A drone's six rotor tubes are each held at the root by two of these collars, set between a pair of hub plates. With 20 aircraft a year, 240 are needed.

Requirements, from the tube's axis:

- The tube is 14 mm outside. Motor leads fill its bore, so nothing may pierce it.
- The plates' inner faces lie 10 mm above and below the axis. M3 bolts join them 10.5 mm either side of it.
- The lower plate is 2 mm thick and has 2.5 mm holes 5.2 mm either side of the axis, to locate the collar before the upper plate goes on.
- The two collars' centres are 30 mm apart. A rotor's thrust puts up to 205 N across the outer one.
- A hard landing twists the tube with 6.3 N m, shared by both collars.
- The tube must not turn or creep out over the aircraft's life.

Friction alone is a poor guard against twist, and a cross pin is ruled out, so the collar is glued to the tube and clamped as well. Its bore is 14.1 mm, which leaves a glue line of 0.05 mm. Half the twist, 3.2 N m, puts about 1.1 MPa into that glue over a length of 9.4 mm. Thrust presses on the bore with 205 / (14 × 9.4) = 1.6 MPa.

A 0.6 mm slit on one side lets the plates' bolts draw the collar shut. The block is 28 mm wide and 20 mm tall, so it also spaces the plates. Two tapered pegs, 0.9 mm long, drop into the lower plate's holes and don't come through it.

I print it in ASA, lying on its side. The layers then run round the tube, and the clamping strain follows the strands instead of pulling layers apart. A 0.6 mm chamfer at one end of the bore leads the tube in.

The part in build123d (millimetres):

```python
"""Root clamp. A slit collar, bonded to its tube, that stands on two pegs in the lower plate; the plates' bolts draw it shut."""

from build123d import *

TUBE_D = 14
BOND = 0.05  # glue line: both collars are bonded to their tube in a jig that enters the notch in the tube's outer end, which clocks the motor, and then pinched
M3_CLEAR = 3.4
CLAMP_H = 10
CLAMP_L = 10
CLAMP_W = 28
CLAMP_GAP = 0.6
CLAMP_BOLT_Y = 10.5
CLAMP_PEG_Y = 5.2
CLAMP_PEG_D = 2.2
UP = (Align.CENTER, Align.CENTER, Align.MIN)
DOWN = (Align.CENTER, Align.CENTER, Align.MAX)


def facing(at, way):
    """A place whose z points along way."""
    return Location(Plane(at, z_dir=way))


with BuildPart() as collar:
    with BuildSketch(Plane.YZ):
        Rectangle(CLAMP_W, 2 * CLAMP_H)
        Circle(TUBE_D / 2 + BOND, mode=Mode.SUBTRACT)
        Rectangle(CLAMP_W, CLAMP_GAP, align=(Align.MIN, Align.CENTER), mode=Mode.SUBTRACT)
    extrude(amount=CLAMP_L / 2, both=True)
    with Locations(facing((CLAMP_L / 2, 0, 0), (-1, 0, 0))):
        Cone(TUBE_D / 2 + BOND + 0.6, TUBE_D / 2 + BOND, 0.6, align=UP, mode=Mode.SUBTRACT)
    with GridLocations(0, 2 * CLAMP_BOLT_Y, 1, 2):
        Cylinder(M3_CLEAR / 2, 2 * CLAMP_H, mode=Mode.SUBTRACT)
    with Locations((0, -CLAMP_PEG_Y, -CLAMP_H), (0, CLAMP_PEG_Y, -CLAMP_H)):
        Cone(CLAMP_PEG_D / 2 - 0.6, CLAMP_PEG_D / 2, 0.9, align=DOWN)

result = collar.part
```
